- Weather cover over the batteries and electronics of a spraying drone; comes off at every battery change.
- Datum: its lower rim, at the aircraft's centre; x points aft.
- Body below: 463 × 283 mm at rim height, leaning in 3°. Its seal, 6 mm wide on a centre line of 445 × 265 mm, sits on a ledge 25 mm up and is 3.6 mm high when pressed.
- Batteries: x from -109 to 85, y ±86, up to 82 mm high. Their leads and plugs reach back to x = 172, y ±41, up to 67 mm high.
- Electronics: x from -202 to -134, y ±60, up to 31 mm high, with leads above them.
- Antenna: 66 mm disc at x = 41 that must see the sky. Its 84 mm flange lies 164 mm up and carries a soft ring, 3.6 mm high when pressed.
- Four latch hooks at x = ±92 on the sides, each held by two 2.9 mm screws, 7 and 18 mm up.
- A snap-in vent needs a 12 mm hole high on one side.
- The seals push up with about 90 N in all.
- Sun, rain, rinsing. 200 a year.

The cover must be light, weatherproof and cheap to tool, so it is one ASA sheet, 3 mm thick, vacuum-formed on a raised tool. Forming doubles the sheet's area, from about 0.125 to 0.25 m², which leaves walls of 1.5 mm on average.

The skirt measures 472 × 292 mm at the rim and leans in by 3° for release. It clears the body's wall by about 3 mm. A ledge 28.6 mm up on its inside lands on the pressed seal. Above that a hood narrows toward the roof, which leaves about 9 mm beside the batteries at their top edge. The roof's inner face is 167.5 mm up, where it presses the antenna's ring. The total height is 169 mm.

The antenna passes through a 70 mm hole, so its flange stays covered. That hole is routed. Vent and hook holes are drilled in a jig after forming. The 90 N from the seals is about 22 N at each hook, which two small screws through the skirt carry. The tail has a recess 100 mm wide, and edges are rounded so that the sheet isn't drawn thin. That includes the hood's foot, where it meets the ledge: the sheet wouldn't fill a sharp corner in the tool. The radius there is 2 mm on the tool and 0.5 mm outside, which still leaves the middle of the seal on the flat.

The model, in CadQuery:

```python
"""Canopy."""

import math
import cadquery as cq

ARM_Z = 425
CLEAR = {2.5: 2.9, 3: 3.4, 4: 4.5, 5: 5.5, 6: 6.6}  # clearance holes
CLAMP_BELOW = 32
FLOOR_Z = ARM_Z - CLAMP_BELOW  # foot of the body's wall; heights in _Z count from the ground, but the solid's rim lies at 0
BODY_L, BODY_W, SIDE_R, CORNER_R = 472, 292, 700, 32
SHELL_TOP_Z = 478
SHELL_DRAFT = 3
SHELL_INSET = 1.5
GASKET_H = 5
GASKET_SQUEEZE = 1.4
CANOPY_T, RIM_Z, CANOPY_TOP_Z, RIM_DRAFT = 1.5, 453, 622, 3
LEDGE_Z = SHELL_TOP_Z + GASKET_H - GASKET_SQUEEZE + CANOPY_T
LEDGE_R, ROOF_R = 4, 12
HOOD_FOOT = (-217, 217, 131, 26)  # front, rear, half width, chamfer at the front corners
HOOD_ROOF = (-68, 178, 74, 18)
HOOD_CORNER_R = 18
HOOD_FOOT_R = 0.5  # outside; the wall makes it 2 on the tool
RECESS_Z, RECESS_X, RECESS_W, RECESS_DRAFT, RECESS_LIP_R = 530, 189, 100, 4, 3
VENT_X, VENT_Z, VENT_HOLE = 124, 588, 12
LATCH_X = 92
LATCH_Z = 431
KEEPER_SCREWS = (29, 40)
ANTENNA_X = 41
ANTENNA_HOLE = 70


def tan(degrees):
    return math.tan(math.radians(degrees))


def side_y(x, inset=0.0):
    """Half the body's width at x."""
    return BODY_W / 2 - SIDE_R + math.sqrt((SIDE_R - inset) ** 2 - x**2)


def barrel(front, rear, half_width, side_r, corner_r, nose=0.0, middle=0.0):
    """An outline with square ends and sides bowed about x = middle; nose chamfers the front corners."""
    flat = cq.Sketch().push([((front + rear) / 2, 0)]).rect(rear - front, 2 * half_width + 2)
    for side in (-1, 1):
        flat = flat.reset().push([(middle, side * (half_width - side_r))]).circle(side_r, mode="i")
    if nose:
        flat = flat.reset().vertices("<X").chamfer(nose)
    flat = flat.reset().vertices().fillet(corner_r)
    return flat.reset().faces().val().outerWire()


def body_plan(inset, z=0.0):
    plan = barrel(inset - BODY_L / 2, BODY_L / 2 - inset, BODY_W / 2 - inset, SIDE_R - inset, CORNER_R - inset)
    return plan.toNURBS().moved(cq.Location((0, 0, z)))


def level(part, z):
    """The edges that lie at the height z."""
    return part.edges().filter(lambda e: abs(e.BoundingBox().zmin - z) < 0.01 and abs(e.BoundingBox().zmax - z) < 0.01)


def inner_edges(faces):
    """The edges of the faces' inner outlines."""
    return [edge for one in faces.vals() for wire in one.innerWires() for edge in wire.Edges()]


def canopy_form(wall=0.0, below=0.0):
    """The canopy as a solid from its rim up; with wall, the room inside it."""
    ledge, roof = LEDGE_Z - RIM_Z, CANOPY_TOP_Z - RIM_Z

    def hood_section(z):
        share = (z - ledge) / (roof - ledge)
        front, rear, half, nose = (a + (b - a) * share for a, b in zip(HOOD_FOOT, HOOD_ROOF))
        back = [wall * math.hypot(1, (b - a) / (roof - ledge)) for a, b in zip(HOOD_FOOT, HOOD_ROOF)]
        section = barrel(front + back[0], rear - back[1], half - back[2], SIDE_R, HOOD_CORNER_R - wall, nose, (front + rear) / 2)
        return section.moved(cq.Location((0, 0, z)))

    hood = cq.Workplane(obj=cq.Solid.makeLoft([hood_section(ledge - wall - 1), hood_section(roof - wall)], True))
    hood = level(hood, roof - wall).fillet(ROOF_R - wall)
    recess = (  # the recess in the tail
        cq.Workplane("XY", origin=(RECESS_X - wall + 40, 0, RECESS_Z - RIM_Z - wall))
        .placeSketch(cq.Sketch().rect(80, RECESS_W + 2 * wall).vertices().fillet(8 + wall))
        .extrude(roof, taper=-RECESS_DRAFT)
    )
    hood = hood.cut(level(recess, RECESS_Z - RIM_Z - wall).fillet(3 + wall))
    hood = hood.newObject(inner_edges(hood.faces())).fillet(RECESS_LIP_R - wall)

    plans = [body_plan(wall - below * tan(RIM_DRAFT), -below), body_plan(wall + (ledge - wall) * tan(RIM_DRAFT), ledge - wall)]
    form = cq.Workplane(obj=cq.Solid.makeLoft(plans, True))
    form = level(form, ledge - wall).fillet(LEDGE_R - wall).union(hood)
    # the hood's foot: the ledge is the only level face with an inner outline
    return form.newObject(inner_edges(form.faces("|Z"))).fillet(HOOD_FOOT_R + wall)


def vent_place(form):
    """Where the vent sits on the canopy's side, its z pointing out."""
    z = VENT_Z - RIM_Z
    line = cq.Edge.makeLine(cq.Vector(VENT_X, -BODY_W, z), cq.Vector(VENT_X, 0, z))
    hit = min(line.intersect(form.val()).Vertices(), key=lambda v: v.Y)
    side = min(form.faces().vals(), key=lambda f: f.distance(hit))
    return cq.Plane(origin=hit.Center(), normal=side.normalAt(hit.Center()))


def shell_inset(z):
    return SHELL_INSET + (z - FLOOR_Z) * tan(SHELL_DRAFT)


def wall_place(x, side):
    """A place on the shell's side at the latches' height: z points out of the wall and x up along it."""
    y = side_y(x, shell_inset(LATCH_Z))
    out = cq.Vector(x, side * (y - BODY_W / 2 + SIDE_R), 0).normalized()
    up = cq.Vector(0, 0, 1)
    return cq.Plane(
        origin=(x, side * y, LATCH_Z - RIM_Z),
        xDir=up - out * tan(SHELL_DRAFT),
        normal=out + up * tan(SHELL_DRAFT),
    )


LATCHES = [wall_place(x, side) for side in (-1, 1) for x in (-LATCH_X, LATCH_X)]
SKIRT_GAP = (shell_inset(RIM_Z) - CANOPY_T) * math.cos(math.radians(SHELL_DRAFT))  # from the shell's wall to the canopy's skirt

form = canopy_form()
canopy = form.cut(canopy_form(CANOPY_T, 1))
canopy = canopy.cut(
    cq.Workplane("XY", origin=(ANTENNA_X, 0, CANOPY_TOP_Z - RIM_Z)).circle(ANTENNA_HOLE / 2).extrude(5, both=True)
)
canopy = canopy.cut(cq.Workplane(vent_place(form)).circle(VENT_HOLE / 2).extrude(5, both=True))
for latch in LATCHES:
    canopy = canopy.cut(
        cq.Workplane(latch)
        .workplane(offset=SKIRT_GAP + CANOPY_T)
        .pushPoints([(x, 0) for x in KEEPER_SCREWS])
        .circle(CLEAR[3] / 2)
        .extrude(4, both=True)
    )

result = canopy
```
